Four laser range sensors look out of the front of a robot's base, and one support has to hold them in line with windows in the cover. From the robot's middle on the floor, y to the rear, the lens faces stand at (±166, −247), turned 5° outward, and (±304, −203), turned 68°; each sensor weighs 20 g, is 26 mm wide, and has two M3 threads in its underside at z 266, 8 mm to each side and 9 mm behind the lens. M5 posts of any stock length can stand on a deck at z 168, at (±150, −212) and (±150, −172); the wheel units' plugs rise at (±232, −164) and must stay free, the sensors' leads need somewhere to be tied, and 50 robots are built a year.

All four sensors stand at one height, so one flat plate across the whole front carries them, and the laser sets their angles to each other with the screw holes. Nothing has to be bent or adjusted.

It is 3 mm S235, powder coated. With that thickness the posts are 95 mm long: 266 − 3 − 168. Eight 3.4 mm holes take the sensors' screws from below, and four 5.5 mm holes the posts.

The rear edge stays at y −196 beside the wheel units, 32 mm in front of their plugs. The strip between the two sides is 42 mm wide and gives the leads a face to be tied to.

The outer sensors stand 154 mm beyond the posts. There the plate is about 38 mm wide and sags some 0.05 mm under itself and a sensor, which does not matter to the view.

CAD program (FreeCAD, mm):

```python
"""Sensor shelf."""

import FreeCAD as App
import Part
from FreeCAD import Vector

RANGER_Z, RANGER, SHELF_T = 279, 26, 3
RANGERS = [(166, -247, 5, 30), (304, -203, 68, 30)]  # x, y, degrees outward, window in the cover
Z = Vector(0, 0, 1)


def prism(points, low, high, radius=0):
    """Extrudes an outline from one height to another."""
    corners = [Vector(x, y, low) for x, y in points]
    solid = Part.Face(Part.makePolygon(corners + corners[:1])).extrude(Z * (high - low))
    if radius:
        middle = (low + high) / 2
        upright = [e for e in solid.Edges if abs(e.CenterOfMass.z - middle) < 0.01]
        solid = solid.makeFillet(radius, upright)
    return solid


THREADS = {2: (0.4, 2.4, 4.4), 2.2: (0.5, 2.6, 4.8), 2.9: (0.7, 3.3, 6.2), 3: (0.5, 3.4, 6.2), 4: (0.7, 4.5, 7.6), 5: (0.8, 5.5, 9.2), 6: (1, 6.6, 11), 8: (1.25, 9, 14)}  # thread less core, clearance, counterbore


def spots(place, points, z=0):
    return [place.multVec(Vector(u, v, z)) for u, v in points]


def clear(points, d):
    """Clearance holes."""
    _, hole, _ = THREADS[d]
    return [Part.makeCylinder(hole / 2, SHELF_T + 2, Vector(p.x, p.y, SHELF_TOP - SHELF_T - 1)) for p in points]


def ranger_place(side, x, y, angle):
    """On a range sensor's front face; it looks along -y."""
    return App.Placement(Vector(side * x, y, RANGER_Z), App.Rotation(Z, side * angle))


RANGER_PLACES = [ranger_place(side, *ranger[:3]) for side in (1, -1) for ranger in RANGERS]
SHELF_TOP = RANGER_Z - RANGER / 2
SHELF_POSTS = [(side * x, y) for side in (1, -1) for x, y in ((150, -212), (150, -172))]
SHELF_SCREWS = [Vector(x, y, SHELF_TOP - SHELF_T) for x, y in SHELF_POSTS]
RANGER_SCREWS = [p for place in RANGER_PLACES for p in spots(place, [(-8, 9), (8, 9)], -RANGER / 2)]

edge = [(185, -247), (284, -234), (298, -216), (309, -189), (292, -182), (280, -196), (172, -196), (164, -160), (136, -160), (128, -205)]
shelf = prism(edge + [(-x, y) for x, y in edge[::-1]], SHELF_TOP - SHELF_T, SHELF_TOP, 4)
shelf = shelf.cut(clear(SHELF_SCREWS, 5) + clear(RANGER_SCREWS, 3))

result = shelf
Part.show(result)
```
